- Closes the top of a toy figure's head, and is where a child's hand leans.
- Datum: the middle of the part.
- It rests on the top edges of two upright panels, front and back. Each is 3 mm thick and 37 wide, and they are centred 12.85 mm before and behind the datum.
- Each panel has one sprung tab on its centre line, 11.4 wide and 3 high.
- Load: 50 N downward, anywhere between the panels.
- It goes on by hand, after the motor and its leads are in.
- 20,000 a year, for indoor use.

A hand's 50 N in the middle of a short span is an easy load for wood. With the panels 25.7 mm apart between centres, a plate 37 wide and 3 thick sees 50 x 25.7 / 4 = 321 N mm, over a section of 55.5 mm³. That is 5.8 MPa, so 3 mm plywood is ample. It is laser-cut.

The width matches the panels. Front to rear it is 34.5 mm, which leaves 2.9 mm of wood outside each slot; a slot open to the edge would let its panel lean out.

Both slots are 3 x 11.2 mm, 0.2 shorter than the tabs, so the prongs grip and no glue or screw is needed. The tabs end flush with the upper face, where the hand rests.

CAD program (build123d, mm):

```python
"""Head top. The origin is the middle of its underside; y runs to the rear, z up."""

from build123d import *

PLY = 3  # slots are cut to the thickness of the batch
WIDE_TAB = 11.4
GRIP = 0.2  # a slot is so much shorter than its tab
FIT = 0.1  # play at a face that only locates
TT_W = 22.5
DEPTH = TT_W + 2 * FIT  # between front and back plate, which shut the gearbox in
HEAD_W = 37
BODY_L = 34.5  # head top and shoulders, front to rear
PLATE_Y = (DEPTH + PLY) / 2

with BuildPart() as top:
    with BuildSketch():
        Rectangle(HEAD_W, BODY_L)
        with Locations((0, -PLATE_Y), (0, PLATE_Y)):
            Rectangle(WIDE_TAB - GRIP, PLY, mode=Mode.SUBTRACT)
    extrude(amount=PLY)

result = top.part
```
